The supply cable of a pool robot plugs into a socket that must stay dry at 5 m depth. We need the part that holds the plug down and squeezes its seal, done up by hand and undone for service. The socket has an outside thread M24 x 1.5 over the top 7.5 mm, with a wider hexagon below it. On its top face lies the plug's rubber flange, 22 mm across and 6.2 mm thick, to be pressed down by 1 mm. Above the flange the plug goes on as a neck 14 mm across. Chlorinated water gets everywhere; make 60,000 a year.

A nut with an inner shoulder does this in one piece. PP with 30% glass stands chlorine and can't corrode on to the thread.

The shoulder lies 12.5 mm above the nut's lower face. With the flange pressed from 6.2 to 5.2 mm, that face stands 7.3 mm below the socket's top. This uses nearly the whole thread and stops 0.2 mm above the hexagon, so the hexagon also limits how far the rubber can be crushed. Above the thread the bore narrows to 22.4 mm and keeps the flange centred. The top has a 14.6 mm hole for the neck.

The body is 30 mm across with eight ribs out to 33 mm, for wet fingers. I mould the bore plain and tap the thread afterwards, which saves an unscrewing core in the mould.

CAD program (CadQuery, mm):

```python
"""Gland nut."""

import math
import cadquery as cq

DRAFT = 0.7
SOCKET_D = 24
SOCKET_THREAD = 7.5
NUT_SHOULDER = 12.5


def lean(z0, z1, draft=DRAFT):
    return abs(z1 - z0) * math.tan(math.radians(draft))


# its thread is tapped after moulding
top = NUT_SHOULDER + 3
outer_r = (SOCKET_D + 6) / 2
seat_r = (SOCKET_D - 1.55) / 2
bore_r = 14.6 / 2

nut = (
    cq.Workplane("XZ")
    .polyline([
        (SOCKET_D / 2, 0),
        (outer_r, 0),
        (outer_r - lean(0, top), top),
        (bore_r, top),
        (bore_r, NUT_SHOULDER),
        (seat_r - lean(SOCKET_THREAD, NUT_SHOULDER), NUT_SHOULDER),
        (seat_r, SOCKET_THREAD),
        (SOCKET_D / 2, SOCKET_THREAD),
    ])
    .close()
    .revolve(360, (0, 0, 0), (0, 1, 0))
)

# grip ribs
rib = (
    cq.Workplane("XY")
    .placeSketch(cq.Sketch().rect(3, 3).vertices().fillet(1))
    .extrude(NUT_SHOULDER + 1, taper=DRAFT)
    .translate((15, 0, 0))
)
for k in range(8):
    nut = nut.union(rib.rotate((0, 0, 0), (0, 0, 1), 45 * k))

result = nut
```
